When a robot's arm overruns its range at teaching speed, a cast lug on the arm should meet something soft first, and steel 2° later. The steel face spans radii of 47.3 to 57 mm from the joint's axis, and the lug covers 24.5 mm of its height; the face may be recessed by up to 7 mm. Design the soft piece for it, acting at a radius of about 52.5 mm. Enough steel must stay bare above and below, because the steel takes the joint's full 137 N m. Each robot has two, one for each direction, so 120 are needed a year. They see grease, and must not be knocked out of place.

Two degrees at 52.5 mm is 1.8 mm of travel, so the pad stands 1.8 mm proud of the steel and the rest is sunk in it. I make it 8 mm thick in all. When the lug reaches the steel, the pad is squeezed by 1.8 / 8 = 23 % and can't be squeezed further, whatever the torque.

The outline is a dovetail, 16 mm wide at the front and about 20 mm at the back, with flanks at 15°. A matching groove keeps it from coming out forwards even if the glue lets go. The groove is open at both ends, but the pad can't leave there either: the gear's housing stands 0.3 mm inside the face, and the arm's wall about 2 mm outside it. The back corners are rounded to 2.5 mm, so that an end mill can finish the groove. Above and below the groove, nearly 4 mm of steel stays bare for the lug to land on.

It is 8 mm long, within the 9.7 mm width of the face. Polyurethane rubber of 90 Shore A is stiff enough to brake over so short a way and stands grease. The pads are cut from 8 mm sheet.

The part in build123d (millimetres):

```python
"""Shoulder pad."""

import math
from build123d import *

PAD_W = 8
SHOULDER_PAD_L = 16
SHOULDER_PAD_T = 8
SHOULDER_PAD_PROUD = 1.8
DOVETAIL_ANGLE, DOVETAIL_R = 15, 2.5


def slope(height, angle):
    return height * math.tan(math.radians(angle))


def dovetail(proud):
    """The outline of a shoulder pad and of its groove; x = 0 is the stop's steel face."""
    floor = SHOULDER_PAD_PROUD - SHOULDER_PAD_T
    wide, narrow = (SHOULDER_PAD_L / 2 + slope(SHOULDER_PAD_PROUD - x, DOVETAIL_ANGLE) for x in (floor, proud))
    with BuildSketch() as outline:
        Polygon((floor, wide), (floor, -wide), (proud, -narrow), (proud, narrow), align=None)
        fillet(outline.vertices().group_by(Axis.X)[0], DOVETAIL_R)
    return outline.sketch


with BuildPart() as pad:
    extrude(dovetail(SHOULDER_PAD_PROUD), PAD_W)

result = pad.part
```
